One of the machine's hydraulic cylinders swings on a pivot that hangs under the table. Please design the post for it; 15 a year.

Datum is the table's underside on the post's axis. The table is aluminium with an M16 thread, 23.5 mm deep. The pivot's mid-plane lies 151 mm below. There the cylinder's eye runs on a hardened ring, 12 × 15 × 12.5 mm, between two 26 mm thrust washers, each 1 mm thick. An ISO 7379 shoulder screw, 12 × 20 with M10, clamps them from below.

The swinging cylinder's end block rises 16 mm above the pivot's mid-plane and, with its screw heads, comes to 14 mm from the axis. A second cylinder passes between 59 and 91 mm below the table, as near as 19 mm to the axis.

The pivot takes up to 0.93 kN sideways in a test, reversing with every cycle, and 2.5 kN if the cylinder stalls. Oil drips over the post.

The post is a cantilever: 2.5 kN × 151 mm = 380 N m at the table. I turn it from C45 in one piece with its M16 stud.

To spare the stud, the post bears on the table with a 40 mm face. A preload of 30 kN keeps it shut to 30 kN × 5.7 mm = 171 N m, above a test's 140; at stall one edge opens.

Below the first 30 mm it tapers to 34 mm. That leaves 2 mm to the passing cylinder, and the stress at the end of the taper is 288 N m / 3,860 mm³ = 75 MPa.

The last 13 mm are a 20 mm neck, because the swinging end block comes to 14 mm from the axis. Around the M10 hole the neck sees about 70 MPa.

The lower end has a 12 mm pilot, 6 mm deep. It takes the screw's shoulder, so the side load does not reach the thread. Flats 30 mm apart take the spanner.

CAD program (FreeCAD, mm):

```python
"""Long leg post."""

import FreeCAD as App
import Part
from FreeCAD import Vector

TABLE_T = 35
TABLE_TOP = 1100
UNDER = TABLE_TOP - TABLE_T
LEG_LEVELS = (990, 952, 914)
PIVOT_D = 12
PIVOT_L = 12.5
PIVOT_PILOT = 6
PIVOT_WASHER_T = 1
POST_D, POST_NECK_D, POST_NECK_L, POST_STUD_L, POST_FLAT_L = 40, 20, 13, 20, 16
POST_FOOT_L, POST_WAIST_D, POST_FLATS = 36, 34, 30  # slimmer where the other legs pass
PITCH = {3: 0.5, 4: 0.7, 5: 0.8, 6: 1, 8: 1.25, 10: 1.5, 12: 1.75, 16: 2, 24: 3}
LEAD_IN = 0.5
DOWN = Vector(0, 0, -1)
SIDES = (1, -1)


def block(x0, x1, y0, y1, z0, z1):
    corner = Vector(min(x0, x1), min(y0, y1), min(z0, z1))
    return Part.makeBox(abs(x1 - x0), abs(y1 - y0), abs(z1 - z0), corner)


def turned(*corners):
    """A body of revolution about z; corners are (diameter, z), with a chamfer."""
    points = [Vector(c[0] / 2, 0, c[1]) for c in corners]
    outline = []
    for i, here in enumerate(points):
        size = corners[i][2] if len(corners[i]) > 2 else 0
        if size:
            before = (points[i - 1] - here).normalize()
            after = (points[(i + 1) % len(points)] - here).normalize()
            outline += [here + before * size, here + after * size]
        else:
            outline.append(here)
    section = Part.Face(Part.makePolygon(outline + [outline[0]]))
    return section.revolve(Vector(0, 0, 0), Vector(0, 0, 1), 360)


def tapped(shape, place, way, size, depth):
    """Cuts a tapped hole in the face that looks this way. Threads are drawn at their major diameter, over a deeper core hole."""
    pitch = PITCH[size]
    thread = Part.makeCylinder(size / 2, depth, place, way * -1)
    core = Part.makeCylinder((size - pitch) / 2, depth + 2 * pitch, place, way * -1)
    return shape.cut(thread).cut(core)


def post_length(level):
    return UNDER - level - PIVOT_L / 2 - PIVOT_WASHER_T


level = LEG_LEVELS[2]

end = -post_length(level)
post = turned((0, POST_STUD_L), (16, POST_STUD_L, 1.5), (16, 4), (13, 4), (13, 0), (POST_D, 0, LEAD_IN), (POST_D, 6 - POST_FOOT_L), (POST_WAIST_D, -POST_FOOT_L),
              (POST_WAIST_D, end + POST_NECK_L, 1), (POST_NECK_D, end + POST_NECK_L), (POST_NECK_D, end, LEAD_IN), (PIVOT_D, end, 0.3), (PIVOT_D, end + PIVOT_PILOT), (0, end + PIVOT_PILOT))
for side in SIDES:  # spanner flats
    post = post.cut(block(side * POST_FLATS / 2, side * POST_D, -POST_D, POST_D, end + POST_NECK_L, end + POST_NECK_L + POST_FLAT_L))
post = tapped(post, Vector(0, 0, end + PIVOT_PILOT), DOWN, 10, 19)

result = post.removeSplitter()
Part.show(result)
```
